Spindle shaft for a vacuum pump that runs at 60,000 rpm; 3,000 a year. Measure upward from the lower bearing's underside.

Two 608 bearings (bore 8, width 7, inner ring 12.5 mm outside) sit at 0 and 54. Between them a sleeve, 47 mm long, carries the motor's cage. Its bore is 8.01 mm, but opened to 8.3 mm between 19 and 50. A 1.6 mm washer and M6 nut clamp all this from below, and 10 mm is free there. Above the upper bearing the shaft passes a fixed plate with a 19 mm hole, from 61 to 65.

The aluminium rotor rests at 66.05. Its 12 mm H5 bore is 27 mm long and must grip by shrinkage. Above that it has a 6.6 mm hole up to 105.5, where a conical washer and M6 nut hold it. Both nuts get 2 N m. No air may stay trapped.

The shaft carries two bearings, a sleeve and a shrunk rotor on one axis, so it is turned from stainless 420, hardened, and ground on its seats. It is 122 mm long.

The rotor seat measures 12.035 mm, which gives up to 0.035 mm of grip. Under it a 17.4 mm collar carries the rotor and clears the fixed plate by 0.8 mm. A step 12 mm across and 0.8 mm high keeps the collar off the bearing's outer ring.

Between the bearings the 8 mm journal drops to 7.9 mm from 19 to 50, where the sleeve is opened too, so it is guided at its two ends only. The lower thread runs to 0.6 mm below the bearing, and this last turn centres the washer.

A 2 mm hole down the upper stud, with a cross hole, vents the rotor's bore. It leaves the relief there 13.5 mm², on which 2 N m pulls with about 1.7 kN, or 124 MPa.

Lower down, clamped faces would shut in about 160 mm³ of air between waist and sleeve, and a little in the thread relief inside the lower bearing. So a 2 mm hole runs 30 mm up from the lower end, with a 1.5 mm cross hole at 21 into the waist and a 1 mm one at 0.4 into the relief. Its mouth, countersunk 60° to 3 mm, is the shaft's lower centre. The lower relief keeps 10.9 mm² and is the weakest section, at 153 MPa, which hardened 420 bears easily.

The model, in build123d:

```python
"""Shaft. Its lower end is at z = 0, 8 mm under the lower bearing's underside.

Heights in the constants count from the pump's floor, 21 mm under that underside; the rotor's count from DECK.
"""

from math import radians, tan
from build123d import *

DECK = 88  # height from which the rotor's own heights count
BLEED_D = 1.5
BEARING_W = 7
SHAFT_R = 4
UPPER_Z = 75
LOWER_Z = 21
HOUSING_TOP = UPPER_Z + BEARING_W
ROTOR_SEAT_R, ROTOR_SEAT_L, COLLAR_R, SHAFT_END, CENTRE = 6, 26, 8.7, 13, (1.5, 2.6)
SHRINK = 0.035  # on the diameter; a rotor at 120 C and a shaft from liquid nitrogen gain 0.049
THREAD_END, JOURNAL_END = LOWER_Z - 0.6, LOWER_Z + 1.4  # the relief lies between them; a full turn of thread centres the washer
STUD_VENT_D, STUD_VENT_L = 2, 14  # lets the air out of the rotor's bore
CAGE_Z = 43
CAGE_H = 26
SLEEVE_R = 6
WAIST_ENDS = (CAGE_Z - 3, CAGE_Z + CAGE_H + 2)
FOOT_VENT_D, FOOT_VENT_L = 2, 30  # lets the air out of the waist and the lower thread relief, through a cross hole into each
WAIST_BLEED_Z = WAIST_ENDS[0] + 2
RELIEF_BLEED_D, RELIEF_BLEED_Z = 1, (THREAD_END + JOURNAL_END) / 2
SHAFT_WAIST = SHAFT_R - 0.05
DRAG_STAGES = 3
DRAG_H = 7.3
DISC_T = 2
GAP_OVER = 0.3
GAP_UNDER = 0.4
DRAG_RIM = (GAP_UNDER + DISC_T + GAP_OVER) / 2
DISC_TOPS = [i * DRAG_H + DRAG_RIM - GAP_OVER for i in range(DRAG_STAGES)]
ROTOR_FOOT = DISC_TOPS[0] - DISC_T
CAVITY_H = 36
ROTOR_TOP = 74.5


def slope(run, angle):
    return run * tan(radians(angle))


def groove(r, floor, start, end):
    return [(r, start), (floor, start), (floor, end), (r, end)]


def turned(outline):
    with BuildPart() as part:
        with BuildSketch(Plane.XZ):
            Polygon(*outline, align=None)
        revolve(axis=Axis.Z)
    return part.part


def drilled(d, depth, thread=None, thread_depth=0):
    """The room of a drilled or tapped hole, from z = 0 down."""
    mouth = [(d / 2, -thread_depth), (thread / 2, -thread_depth), (thread / 2, 0.1)] if thread else [(d / 2, 0.1)]
    return turned([(0, 0.1), (0, -depth - slope(d / 2, 20)), (d / 2, -depth), *mouth])


def facing(angle, r, z, aside=0):
    """A place at radius r whose z axis points outward."""
    return Rot(Z=angle) * Pos(r, aside, z) * Rot(Y=90)


SEAT_TOP, HUB_FLOOR, PRESS_R = DECK + ROTOR_FOOT + ROTOR_SEAT_L, DECK + ROTOR_TOP - CAVITY_H, ROTOR_SEAT_R + SHRINK / 2
SHAFT = [(r, z - SHAFT_END) for r, z in [
    (2.3, SHAFT_END), (3, SHAFT_END + 0.7), (3, THREAD_END), (2.3, THREAD_END), (2.3, JOURNAL_END), (SHAFT_R - 0.3, JOURNAL_END), (SHAFT_R, JOURNAL_END + 0.3),
    (SHAFT_R, HOUSING_TOP), (SLEEVE_R, HOUSING_TOP), (SLEEVE_R, HOUSING_TOP + 0.8), (COLLAR_R, HOUSING_TOP + 0.8),
    (COLLAR_R, DECK + ROTOR_FOOT), (PRESS_R, DECK + ROTOR_FOOT), (PRESS_R, SEAT_TOP - 1.5), (ROTOR_SEAT_R - 0.5, SEAT_TOP)]]
WAIST = [(r, z - SHAFT_END) for r, z in groove(SHAFT_R, SHAFT_WAIST, *WAIST_ENDS)]
STUD = [(r, z - SHAFT_END) for r, z in [(3, SEAT_TOP), *groove(3, 2.3, HUB_FLOOR - 2, HUB_FLOOR), (3, HUB_FLOOR + 7.8), (2.3, HUB_FLOOR + 8.5)]]

top = STUD[-1][1]
with BuildPart() as part:
    add(turned([(0, CENTRE[1]), (CENTRE[0], 0), *SHAFT[:7], *WAIST, *SHAFT[7:], *STUD, (0, top)]))
    add(Pos(Z=top) * drilled(STUD_VENT_D, STUD_VENT_L + 1.5), mode=Mode.SUBTRACT)
    add(Rot(X=180) * drilled(FOOT_VENT_D, FOOT_VENT_L), mode=Mode.SUBTRACT)
    with Locations(facing(90, 0, top - STUD_VENT_L), facing(90, 0, WAIST_BLEED_Z - SHAFT_END)):
        Hole(BLEED_D / 2)
    with Locations(facing(90, 0, RELIEF_BLEED_Z - SHAFT_END)):
        Hole(RELIEF_BLEED_D / 2)

result = part.part
```
